Inside a water filter's crates, a nut pulls each pipe fitting tight against the wall. Take the wall's inner face as datum.

The fitting's hollow PVC stem has an M22 x 1.5 thread and stands out 14.5 mm; its last 1 mm is tapered. The hole in the polypropylene wall is 22.3 mm. On the far side the nut has to squeeze a silicone gasket from 2 to 1.6 mm, which takes up to an estimated 650 N.

The next fitting begins 14.5 mm from the wall, and loose media lie 18.8 mm below the stem's axis. The nut is tightened with a spanner at assembly and may be undone for repair. It stays wet for years at 5 to 35 °C. Threads can't be moulded here; they have to be tapped. Each filter uses four, so 120,000 a year.

The nut sits in water on a PVC stem, so it is moulded in PVC-U too. Its hole is moulded plain, then sized and tapped in a jig.

It is 12 mm long, which gives eight turns of thread and leaves 2.5 mm before the next fitting. A round rim, 34 mm across and 2.5 mm thick, bears on the soft wall. With the 22.3 mm hole taken off, it has up to 517 mm² of contact, so 650 N presses with only 1.3 MPa once it beds flat. The rim stays 1.8 mm clear of the media.

The hexagon is 28 mm across flats, which leaves about 3 mm of wall outside the thread. Its corners are rounded to 3 mm, and its sides have 1° of draft so that it leaves the mould.

CAD program (FreeCAD, mm):

```python
"""Bulkhead nut."""

import math

import FreeCAD as App
import Part
from FreeCAD import Vector

THREAD = 22
NUT_D, NUT_AF, NUT_H, NUT_RIM = 34, 28, 12, 2.5  # eight turns: stronger than the hollow shank
bore = THREAD

FILLET = 3
TAPER = 1
Z = Vector(0, 0, 1)
height = NUT_H - NUT_RIM
top_fillet = FILLET - height * math.tan(math.radians(TAPER))

# centres of the rounded corners, which lie on the X axis and every 60 degrees from it
r = (NUT_AF / 2 - FILLET) / math.cos(math.radians(30))
centres = [
    Vector(r * math.cos(math.radians(a)), r * math.sin(math.radians(a)), NUT_RIM)
    for a in range(0, 360, 60)
]
core = Part.Face(Part.makePolygon(centres + centres[:1])).extrude(Z * height)

# one tapered flat and one conical corner, repeated around the core
c = centres[0]
out = Vector(math.cos(math.radians(30)), math.sin(math.radians(30)), 0)
profile = Part.Face(
    Part.makePolygon([c, c + out * FILLET, c + out * top_fillet + Z * height, c + Z * height, c])
)
flat = profile.extrude(centres[1] - c)
corner = profile.revolve(c, Vector(0, 0, -1), 60)

sides = []
for a in range(0, 360, 60):
    sides.append(flat.rotated(Vector(0, 0, 0), Z, a))
    sides.append(corner.rotated(Vector(0, 0, 0), Z, a))
hexagon = core.multiFuse(sides).removeSplitter()

nut = Part.makeCylinder(NUT_D / 2, NUT_RIM).fuse(hexagon).removeSplitter()
nut = nut.cut(Part.makeCylinder(bore / 2, NUT_H + 2, Vector(0, 0, -1)))

result = nut
Part.show(result)
```
